The tail bearing of a welding positioner needs a housing. Lengths run from its outer end face (0) to the face toward the cradle (100 mm); heights are from the shaft's axis.

The bearing is 90 mm across and 23 wide, stands from 75 to 98 mm, carries 1.1 kN and must be free to slide 2 mm each way. A slip ring 70 mm across turns beside it, from 0 to 71 mm. Two brush holders reach down to the ring from above, together 38 mm wide and from 11 to 65 mm long. They hang on an insulating plate that lies 56 mm above the axis and takes four M5 screws at 11 and 65 mm, 40 to each side. The housing stands on a flat seat 89 mm below the axis. It is held by four M12 bolts at 23 and 77 mm, 98 to each side, in bushes 15 mm across with 26 mm collars, made for a foot 15 mm thick. The holders are live and mustn't touch the housing. 60 a year.

The shape is a block with a bore, two feet and a window, and it wants stiffness more than strength. At 60 a year that is a sand casting in iron, with one round core.

The core leaves an 80 mm bore that stays as cast: it clears the slip ring by 5 mm. Only the bearing's seat is bored, to 90.03 mm and 27 mm deep, which gives the 23 mm bearing its 2 mm each way. About 11 mm of wall remain round the seat.

The top is milled flat for the insulating plate and opened by a window of 60 x 62 mm. That leaves air round the live holders, 11 mm at the sides and 4 at the ends.

The feet make the base 236 mm wide. They are spot-faced to 15 mm at the bolts, and their holes are 16.5 mm, so the bushes go in without force. The outside tapers by 1° from the middle to both ends, so that the pattern draws.

The model, in FreeCAD:

```python
"""Tail housing. The shaft's axis runs along y at z = 755; the outer end face is at y = -35, and the face toward the cradle at y = 65."""

import math
import FreeCAD as App
import Part
from FreeCAD import Vector

TURN_Z = 755
LEAD_IN = 0.8
STOCK = 3  # left on castings where they are machined
DRAFT = 1
Y = Vector(0, 1, 0)


def grid(first, second):
    return [(a, b) for a in first for b in second]


def both(size, middle=0):
    return middle - size, middle + size


def outline(points, y, inset=0):
    """A polygon across y, drawn inset; a corner given as (x, z, radius) is rounded."""
    corners = [Vector(x, y, z) for x, z, radius in points]
    ways = [(q - p).normalize() for p, q in zip(corners, corners[1:] + corners[:1])]
    normals = [Vector(-way.z, 0, way.x) for way in ways]  # into the polygon
    arcs = []
    for i, (x, z, radius) in enumerate(points):
        before, after = ways[i - 1], ways[i]
        inward = normals[i - 1] + normals[i]
        diagonal = inward * (1 / (1 + normals[i - 1].dot(normals[i])))
        side = 1 if normals[i - 1].dot(after) > 0 else -1  # -1 at a hollow corner
        r = radius - side * inset
        corner = corners[i] + diagonal * inset
        t = r * math.tan(before.getAngle(after) / 2)
        middle = corner + diagonal * (side * r) - inward * (side * r / inward.Length)
        arcs.append((corner - before * t, middle, corner + after * t))
    edges = []
    for arc, following in zip(arcs, arcs[1:] + arcs[:1]):
        edges.append(Part.Arc(*arc).toShape())
        edges.append(Part.LineSegment(arc[2], following[0]).toShape())
    return Part.Wire(edges)


def holes(points, d, start, end):
    return [Part.makeCylinder(d / 2, end - start, Vector(x, y, start)) for x, y in points]


def seat(d, mouth, floor, lead=LEAD_IN):
    """A bore with a lead-in at its mouth."""
    bore = Part.makeCylinder(d / 2, mouth - floor, Vector(0, floor, TURN_Z), Y)
    cone = Part.makeCone(d / 2, d / 2 + lead, lead, Vector(0, mouth - lead, TURN_Z), Y)
    return bore.fuse(cone)


FIT = 0.03  # clearance of a pilot, on the diameter
BEARING_D, BEARING_WIDE = 90, 23
PLATE = 15
COLUMN_TAIL_TOP = 660
OUTER, INNER = -35, 65
BARREL = 116
HALF = 118
FOOT = 16
PAD = 56
BRUSHES = (-11, 17)
SHIM_T = 2  # nominal; the shim under the housing is picked to bring the tail shaft in line with the drive at the cradle's other end
INSULATOR_T = 4
BUSH_D, BUSH_COLLAR = 15, 26
BUSH_HOLE_STEEL = BUSH_D + 1.5
BUSH_HOLE_FACED = BUSH_COLLAR + 2
TAIL_SEAT = COLUMN_TAIL_TOP + SHIM_T + INSULATOR_T
TAIL_BOLT_POINTS = grid(both(98), (-12, 42))
TAIL_FLOAT = 2  # the one self-aligning bearing slides so far each way in its seat; the drive at the other end alone holds the cradle lengthwise
TAIL_BEARING_Y = INNER - TAIL_FLOAT - BEARING_WIDE
BRUSH_THICK, BRUSH_WALL = 20, 3
BRUSH_PLATE_T = 15  # the live screws of the holders end blind in it
BRUSH_ENDS = (BRUSHES[0] - BRUSH_THICK / 2 - BRUSH_WALL, BRUSHES[1] + BRUSH_THICK / 2 + BRUSH_WALL)
SCREW_D, SCREW_LONG, SCREW_PITCH = 5, 25, 0.8

top = TURN_Z + PAD


def tail_housing_body():
    low = TAIL_SEAT - STOCK - 1
    half = [
        (HALF, low, 3),
        (HALF, TAIL_SEAT + FOOT + 2, 5),
        (BARREL / 2 - 2, TAIL_SEAT + FOOT + 2, 8),
        (BARREL / 2, top + 4, 14),
    ]
    points = half + [(-x, z, r) for x, z, r in half[::-1]]
    middle = (OUTER + INNER) / 2
    sections = []
    for y in (OUTER - STOCK, middle, INNER + STOCK):
        sections.append(outline(points, y, abs(y - middle) * math.tan(math.radians(DRAFT))))
    return Part.makeLoft(sections, True, True)


def tail_housing_casting():
    length = INNER - OUTER + 2 * STOCK
    bore = Part.makeCylinder((BEARING_D - 10) / 2, length, Vector(0, OUTER - STOCK, TURN_Z), Y)
    return tail_housing_body().cut(bore)


# the casting is machined flat at its seat, its pad and both ends
machined = Part.makeBox(4 * HALF, INNER - OUTER, top - TAIL_SEAT, Vector(-2 * HALF, OUTER, TAIL_SEAT))
housing = tail_housing_casting().common(machined)

housing = housing.cut(seat(BEARING_D + FIT, INNER, TAIL_BEARING_Y - TAIL_FLOAT))

# in the housing, with air all round the holders
window = Part.makeBox(60, BRUSH_ENDS[1] - BRUSH_ENDS[0] + 8, PAD, Vector(-30, BRUSH_ENDS[0] - 4, TURN_Z))
window = window.makeFillet(10, [e for e in window.Edges if e.BoundBox.ZLength > PAD / 2])
housing = housing.cut(window)

# Tapped holes, drilled three and a half pitches past the tip
tip = top + BRUSH_PLATE_T - SCREW_LONG - 3.5 * SCREW_PITCH
cuts = holes(grid(both(40), BRUSH_ENDS), SCREW_D, tip, top + 0.5)
cuts += holes(TAIL_BOLT_POINTS, BUSH_HOLE_STEEL, TAIL_SEAT, TAIL_SEAT + PLATE)
cuts += holes(TAIL_BOLT_POINTS, BUSH_HOLE_FACED, TAIL_SEAT + PLATE, TAIL_SEAT + PLATE + 5)
for hole in cuts:
    housing = housing.cut(hole)

result = housing.removeSplitter()
Part.show(result)
```
